When the wearer pulls the cable, this flat lever turns 47° and opens the hand. Positions are in mm from its pivot with the hand shut, palm side and up the arm positive.

It holds, all by pressing:
- an 8.03 mm hub at the pivot
- 4.03 mm pins at (−9, 11) for the link and (−31.5, −6) for the latch, which takes the cable
- a 2.5 mm stop dowel at (−25.5, −6.5)
- a 2.02 mm spring post at (−6.7, 5.5)

It stops on a 7 mm shaft at (−16, 19) when open, and 4.5° past shut on an 11 mm round eye at (−32, −20). It must miss a 7 mm pin head at (−11, 8.7) when open, and a 5.9 mm pin at (−20.2, −15.3) when 4.5° past shut. There is 3.2 mm between its neighbours.

Opening takes up to 101 N; a hard pull on the open stop is 280 N. Damp; 200 a year.

Five pressed parts in so thin a layer call for steel: 3 mm S355, cut from plate and zinc plated, leaves 0.1 mm free on each side. Rolled plate can be some 0.2 mm too thick, which would fill the gap, so any that is over 3.0 mm is ground down to that before it is drilled. All five holes are drilled and reamed in one jig, because the latch only works if its pin, stop and spring agree.

The outline follows the neighbours. A hollow of 4.2 mm radius clears the 7 mm pin head when the hand is open, and one of 3.5 mm clears the other pin when it is shut. Between the hollows the neck is still about 5.9 mm wide. At the start of opening, some 65 N acts 22 mm from it: 65 × 22 / 17 = 84 MPa.

The edge has a 3 mm radius where it lands on the shaft and 4 mm where it lands on the eye. The open stop lies on the latch's side of the neck, so a 280 N pull goes largely into the shaft and spares the neck.

CAD program (OpenSCAD, mm):

```openscad
// Cable lever. Its origin is its pivot, but the places below are measured from the middle of the hand's rim at the wrist, where the pivot is THUMB_PIVOT.

$fn = 96;

DOWEL_FIT = 0.02;
FINGER_PIVOT = [-13, -71];
THUMB_PIVOT = [19, -51];
ROTOR_PIVOT = [3, -32];
LEVER_PIN = [10, -40];
LATCH_PIVOT = [-12.5, -57];
LEVER_SWING = 47;
LEVER_OVER = 4.5;
PIN_SEAT_D = 4;
LEVER_T = 3;
EYE_R = 4;
BOSS_R = 6.5;
SHAFT_D = 7;
LEVER_SEAT_D = 8;
LEVER_END_R = 4;
LEVER_STOP_R = 3;
// from the rotor's shaft and from the finger pin to where the lever stops on them
LEVER_STOP_ANGLE = 263;
LEVER_HEEL_ANGLE = 72;
LEVER_NOTCH = [5.1, -53.2, -4.2];  // room for the rotor's return pin when the hand is open
LEVER_RELIEF = [-2.4, -64.7, -3.5];  // and for the drive pin when it is shut
LEVER_BELLY = [8, -60, 5];
LATCH_STOP_R = 6;
LATCH_STOP_ANGLE = -5;
LATCH_DOWEL_D = 2.5;
LEVER_POST = [24.8, 11.5];  // this one is measured from LATCH_PIVOT
RATCHET_EYE_R = 5.5;
POST_SEAT_D = 2;

function toward(angle, length = 1) = length * [cos(angle), sin(angle)];

function bearing(v) = atan2(v.y, v.x);

function disc(at, radius) = [at.x, at.y, radius];

// Direction of the line that leaves circle a and meets circle b.
function heading(a, b) =
    let (step = [b.x - a.x, b.y - a.y])
    bearing(step) + asin((a[2] - b[2]) / norm(step));

function full_turn(angle) = angle - 360 * floor(angle / 360);

// Points along circle c between two headings; a negative radius makes a hollow.
function arc(c, from, to) =
    let (
        turn = c[2] > 0 ? full_turn(to - from) : -full_turn(from - to),
        steps = max(1, ceil(abs(turn) / 360 * $fn))
    )
    [for (i = [0 : steps]) [c.x, c.y] + toward(from + turn * i / steps - 90, c[2])];

// The face that a taut band round the circles encloses.
module outline(circles) {
    n = len(circles);
    ways = [for (k = [0 : n - 1]) heading(circles[k], circles[(k + 1) % n])];
    polygon([
        for (k = [0 : n - 1])
            each arc(circles[k], ways[(k + n - 1) % n], ways[k])
    ]);
}

module drill(diameter, points) {
    for (at = points)
        translate(at)
            circle(d = diameter);
}

function turned(v, angle) = [
    v.x * cos(angle) - v.y * sin(angle),
    v.x * sin(angle) + v.y * cos(angle)
];

// Where a fixed point lies on the lever, when this has opened so far.
function on_lever(at, angle) = THUMB_PIVOT + turned(at - THUMB_PIVOT, angle);

LEVER_STOP = on_lever(ROTOR_PIVOT, LEVER_SWING) + toward(LEVER_STOP_ANGLE, SHAFT_D / 2 + LEVER_STOP_R);
LEVER_HEEL = on_lever(FINGER_PIVOT, -LEVER_OVER) + toward(LEVER_HEEL_ANGLE, RATCHET_EYE_R + LEVER_END_R);
LATCH_STOP = LATCH_PIVOT + toward(LATCH_STOP_ANGLE, LATCH_STOP_R);
LEVER_OUTLINE = [
    disc(THUMB_PIVOT, BOSS_R),
    disc(LEVER_PIN, EYE_R),
    LEVER_NOTCH,
    disc(LEVER_STOP, LEVER_STOP_R),
    disc(LATCH_PIVOT, LEVER_END_R),
    disc(LEVER_HEEL, LEVER_END_R),
    LEVER_RELIEF,
    LEVER_BELLY
];

module lever() {
    linear_extrude(height = LEVER_T)
        translate(-THUMB_PIVOT)
            difference() {
                outline(LEVER_OUTLINE);
                drill(LEVER_SEAT_D, [THUMB_PIVOT]);
                drill(PIN_SEAT_D, [LEVER_PIN, LATCH_PIVOT]);
                drill(LATCH_DOWEL_D - DOWEL_FIT, [LATCH_STOP]);
                drill(POST_SEAT_D, [LATCH_PIVOT + LEVER_POST]);
            }
}

lever();
```
